Each end of a toy servo's axis carries a block, to which children press heads, arms or wheels. One part serves both ends: 40,000 a year.

Datum: the axis, with z = 0 at the servo's bearing ring, 15 mm across, on which the block turns.
- Shaft end: 7 mm across with two flats 4.6 mm apart, from z = 0 to 3. A pilot hole in its centre takes a 1.7 × 6 mm tapping screw with a 3.2 mm head.
- Other blocks: a 10 mm grid, studs 7 mm square and 4.5 mm long. They should fit at x, y = ±5 on the outer face, and on all four sides at half height.
- Room: 20 × 20 × 10 mm.

The drive gives up to 0.06 N m, but a child turning the model against its end stop can put 0.6 N m through the flats. A stud may need 50 N to pull out.

To the child this is a half block that happens to turn, so it keeps the grid: 19.9 × 19.9 × 9.9 mm, with four sockets in the outer face and one in each side. It is moulded in tough ABS, with four slides for the side sockets.

A hub 9.4 mm square fills the middle up to z = 4.2. It leaves 5.25 mm of depth in the side sockets, enough for a 4.5 mm stud. In the hub is a hole with two flats, 0.04 mm larger than the shaft and 3 mm deep. A 1.2 mm floor above it takes the screw's head, sunk in a 3.5 mm hole.

At 0.6 N m the flats work as a couple about 3.5 mm apart: 170 N on 2.6 × 3 mm each, or 22 MPa on average and about twice that at the edges. That is near what ABS stands and needs a test. The drive's own torque is a tenth of it.

CAD program (CadQuery, mm):

```python
"""Rotor block. White half block for each end of the servo's axis: the driven one above, the idle one below.

The origin is the block's centre, 4.95 mm out from the bearing ring; +z points to the outer face.
"""

import cadquery as cq

CELL = 10
MODULE = 2 * CELL
GAP = 0.05  # each face lies this far inside the grid, so that rows close up
BLOCK = MODULE - 2 * GAP
HALF = CELL - 2 * GAP
EDGE_R = 0.5
STUD = 7
GRIP = 0.03
SOCKET = STUD - GRIP
MID = CELL / 2
NEAR, FAR = MID - SOCKET / 2, MID + SOCKET / 2
WEB = 1.3
RIB_R, RIB_PITCH = NEAR - WEB / 2, 3.2
RIBS = (MID - RIB_PITCH / 2, MID + RIB_PITCH / 2)
SMALL_CLEAR = 2
SMALL_SINK = 3.5
JOURNAL, DRIVE_FLATS, DRIVE_H = 7, 4.6, 3  # the shaft end: diameter, width across the flats, height
HORN_HUB, HORN_FLOOR = 9.4, 1.2
SNUG = 0.04


def level(z):
    return cq.Workplane("XY", origin=(0, 0, z))


def face_socket():
    """Socket in the first quarter of the upper face, with two ribs on each web."""
    plane = level(SOCKET / 2)
    side = FAR - WEB / 2
    ribs = (
        plane.pushPoints([(r, WEB / 2) for r in RIBS] + [(WEB / 2, r) for r in RIBS])
        .circle(RIB_R)
        .extrude(NEAR)
    )
    return plane.moveTo(WEB / 2, WEB / 2).rect(side, side, centered=False).extrude(NEAR).cut(ribs)


def edge_socket():
    """Socket in the left half of the -y face, with two ribs on the web."""
    plane = cq.Workplane("XZ", origin=(0, -WEB / 2, 0))
    ribs = plane.pushPoints([(-WEB / 2, r - MID) for r in RIBS]).circle(RIB_R).extrude(CELL)
    return plane.moveTo(-(WEB / 2 + FAR) / 2, 0).rect(FAR - WEB / 2, SOCKET).extrude(CELL).cut(ribs)


def half_block():
    """Half a cube, lying flat. Each quarter opens to its edge and upward."""
    edge, face = edge_socket(), face_socket()
    half = cq.Workplane("XY").box(BLOCK, BLOCK, HALF).edges().fillet(EDGE_R)
    for quarter in range(4):
        half = half.cut(edge.rotate((0, 0, 0), (0, 0, 1), 90 * quarter))
    for quarter in range(4):
        half = half.cut(face.rotate((0, 0, 0), (0, 0, 1), 90 * quarter))
    return half


def flatted(plane, diameter, flats, height):
    """A cylinder with two flats square to y."""
    return plane.circle(diameter / 2).extrude(height).intersect(plane.rect(2 * diameter, flats).extrude(height))


seat = DRIVE_H + HORN_FLOOR - HALF / 2
hub = level(-SOCKET / 2).rect(HORN_HUB, HORN_HUB).extrude(seat + SOCKET / 2)
drive = flatted(level(-HALF / 2), JOURNAL + SNUG, DRIVE_FLATS + SNUG, DRIVE_H)

result = (
    half_block()
    .union(hub)
    .cut(drive)
    .copyWorkplane(level(HALF / 2))
    .cboreHole(SMALL_CLEAR, SMALL_SINK, HALF / 2 - seat)
)
```
